At 17,000 rpm this is the fastest gear in the servo, and the smallest. It sits on the motor's knurled steel shaft, 1.5 mm across, and has to hold there for life.

Heights are from the motor's front face. The driven wheel is aluminium: 50 teeth, module 0.3, profile shift +0.1, on an axis 9.0 mm away, at z 2.4 to 3.4. The reduction is 50:9. The motor's bearing boss ends at z 1.0, the shaft at z 3.9. A fixed plastic hood, open toward the wheel, surrounds the shaft with a 4.6 mm bore and a roof at z 5.3.

Motor torque is 11.5 mN m at stall, at 3.3 A, and 13.9 mN m at sudden reversals, where the controller allows 4 A. The gears are greased. Plan for 100,000 a year.

Nine teeth of module 0.3 leave little metal. The root is 2.2 mm across, so over the 1.5 mm shaft the wall is only about 0.35 mm. The press stretches that wall by 0.05 / 1.45, or 3.4 %. Brass C360 yields and keeps its grip where a hardened steel would crack.

The load allows brass: at a reversal 13.9 mN m at 1.35 mm is 10.3 N, or 10.3 / (1.0 x 0.3 x 0.35) = 98 MPa at the tooth root.

It is turned from bar and hobbed. The teeth have a profile shift of +0.4, which thickens their roots and, with the wheel's +0.1, spreads the mesh to the 9.0 mm centres. The outside is 3.5 mm, with 0.5 mm all round inside the hood.

The pinion is 2.0 mm long, from z 1.9 to 3.9. It overlaps the 1.0 mm wheel by 0.5 mm on each side, so neither the depth of the press nor end float takes away tooth contact. A 0.1 mm chamfer leads the shaft in.

CAD program (FreeCAD, mm):

```python
"""Motor pinion. Its lower end lies on z = 0, which is 1.9 mm above the motor's front face."""

import math
import FreeCAD as App
import Part
from FreeCAD import Vector

BREAK = 0.1
SHIFT = 0.4  # of this pinion; with the wheel's 0.1 it spreads the mesh by half a module, to 9.0 mm centres
MESH_1 = (0.3, 9, 50, 0.5 - SHIFT)
PRESSURE_ANGLE, ROOT_FILLET = 20, 0.2  # degrees, modules
MOTOR_PINION_T = 2.0
MOTOR_PINION_BORE = 1.45


def tip_radius(module, teeth, shift):
    return module * (teeth / 2 + 1 + shift)


def pinion_radius(mesh):
    return tip_radius(mesh[0], mesh[1], SHIFT)


def tooth_gaps(module, teeth, shift, height, backlash=0.0):
    """The gaps between involute teeth, one tooth standing on +X."""
    pressure = math.radians(PRESSURE_ANGLE)
    base = module * teeth / 2 * math.cos(pressure)
    root = module * (teeth / 2 - 1.25 + shift)
    outside = tip_radius(module, teeth, shift) + 0.05 * module
    thickness = module * (math.pi / 2 + 2 * shift * math.tan(pressure)) - backlash

    def flank(r, side):
        roll = math.acos(min(base / r, 1))
        half_tooth = thickness / (module * teeth) + (math.tan(pressure) - pressure) - (math.tan(roll) - roll)
        a = side * (math.pi / teeth - half_tooth)
        return Vector(r * math.cos(a), r * math.sin(a), 0)

    start = base if base - root > module / 4 else root  # below the base circle the flank is radial
    radii = [start + (outside - start) * f for f in (0, 0.1, 0.3, 0.6, 1)]
    flanks = []
    for side in (-1, 1):
        curve = Part.BSplineCurve()
        curve.interpolate([flank(r, side) for r in radii])
        edges = [curve.toShape()]
        if start > root:
            edges.append(Part.LineSegment(flank(root, side), flank(base, side)).toShape())
        flanks.append(edges)
    bottom = Part.Arc(flank(root, -1), Vector(root, 0, 0), flank(root, 1)).toShape()
    top = Part.Arc(flank(outside, -1), Vector(outside + 0.05 * module, 0, 0), flank(outside, 1)).toShape()
    wire = Part.Wire(flanks[0] + [bottom] + flanks[1][::-1] + [top])
    gap = Part.Face(wire).extrude(Vector(0, 0, height))

    corner_x = flank(root, 1).x
    corners = [e for e in gap.Edges if abs(e.CenterOfMass.x - corner_x) < 1e-4]
    gap = gap.makeFillet(ROOT_FILLET * module, corners)
    return [gap.rotated(Vector(0, 0, 0), Vector(0, 0, 1), 360 * (i + 0.5) / teeth) for i in range(teeth)]


mesh = MESH_1
bore = MOTOR_PINION_BORE
height = MOTOR_PINION_T

blank = Part.makeCylinder(pinion_radius(mesh), height).cut(Part.makeCylinder(bore / 2, height))
# Both ends are chamfered, at the tips and at the bore
blank = blank.makeChamfer(BREAK, [e for e in blank.Edges if isinstance(e.Curve, Part.Circle)])
# Turn the blank's seam into a gap, so that it splits no tooth
blank = blank.rotated(Vector(0, 0, 0), Vector(0, 0, 1), 180 / mesh[1])

result = blank.cut(tooth_gaps(mesh[0], mesh[1], SHIFT, height))
Part.show(result)
```
